- A 2.4 m long steel box beam is bolted down on a pedestal. This part takes one row of its bolts inside the beam, where no hand or spanner reaches.
- Four M12 x 30 screws come from below at 360 mm pitch, through a 9 mm plate and the beam's 6 mm wall.
- The row lies 17 mm from the beam's inner side wall. The inner corner has a 4 mm radius.
- In line with the screws, the beam's wall has four 16 mm holes for welding from below, each 90 mm from a screw toward the row's middle.
- The worst screw pulls with about 5 kN when the robot on the beam reaches out and brakes.
- It must stay in place for good, even with all screws out.
- Two per beam, 300 a year.

Four loose nuts could not be held inside the tube, so one tapped bar serves the whole row. It is S235 flat bar, sawn to length, drilled and tapped in a jig. Mild steel also lets the bar be welded to the tube's wall, through the four 16 mm holes, which keeps it there without screws.

The screws reach 30 - 9 - 6 = 15 mm into the beam. A 12 mm bar lets them through by 3 mm, so all its thread is used, and is thicker than a standard M12 nut (10.8 mm). Tightening loads the thread far more than the robot does: an M12 screw of class 8.8 is drawn up to about 43 kN. At their roots the bar's threads fill 7/8 of its height. Even with all of the 5 kN on top, they see 48,000 / (7/8 x π x 12 x 12) = 121 MPa, and S235 yields in shear at about 235 / √3 = 136 MPa.

The width is 25 mm: half of that leaves 4.5 mm to the side wall, so the bar lies flat clear of the 4 mm corner radius. The length is 1,130 mm, three pitches plus 25 mm beyond each end hole.

CAD program (build123d, mm):

```python
"""Nut bar."""

from build123d import *

UP = (0, 0, 1)
CUT = Mode.SUBTRACT
PITCH = {3: 0.5, 4: 0.7, 5: 0.8, 6: 1, 8: 1.25, 10: 1.5, 12: 1.75, 16: 2}


def grid(xs, ys, zs):
    return [(x, y, z) for x in xs for y in ys for z in zs]


def row(first, pitch, count):
    return [first + pitch * k for k in range(count)]


def pair(middle, spacing):
    return middle - spacing / 2, middle + spacing / 2


BEAM_BOLT_XS = row(-220, 360, 4)
NUT_BAR = (1130, 25, 12)


def block(x, y, z, mode=Mode.ADD):
    """A box between two values on each axis."""
    with Locations((sum(x) / 2, sum(y) / 2, sum(z) / 2)):
        Box(abs(x[1] - x[0]), abs(y[1] - y[0]), abs(z[1] - z[0]), mode=mode)


def boss(points, way, d, length, mode=Mode.ADD):
    with Locations(*[Plane(p, z_dir=way).location for p in points]):
        Cylinder(d / 2, length, align=(Align.CENTER, Align.CENTER, Align.MIN), mode=mode)


def bore(points, way, d, depth):
    boss(points, way, d, depth, CUT)


def tapped(points, way, m, depth, blind=False):
    bore(points, way, m, depth)
    if blind:  # the core hole goes three pitches further
        bore(points, way, round(m - PITCH[m], 1), depth + 3 * PITCH[m])


length, width, height = NUT_BAR
with BuildPart() as bar:
    block(pair(0, length), pair(0, width), (0, height))
    tapped(grid([x - sum(BEAM_BOLT_XS) / len(BEAM_BOLT_XS) for x in BEAM_BOLT_XS], [0], [0]), UP, 12, height)

result = bar.part
```
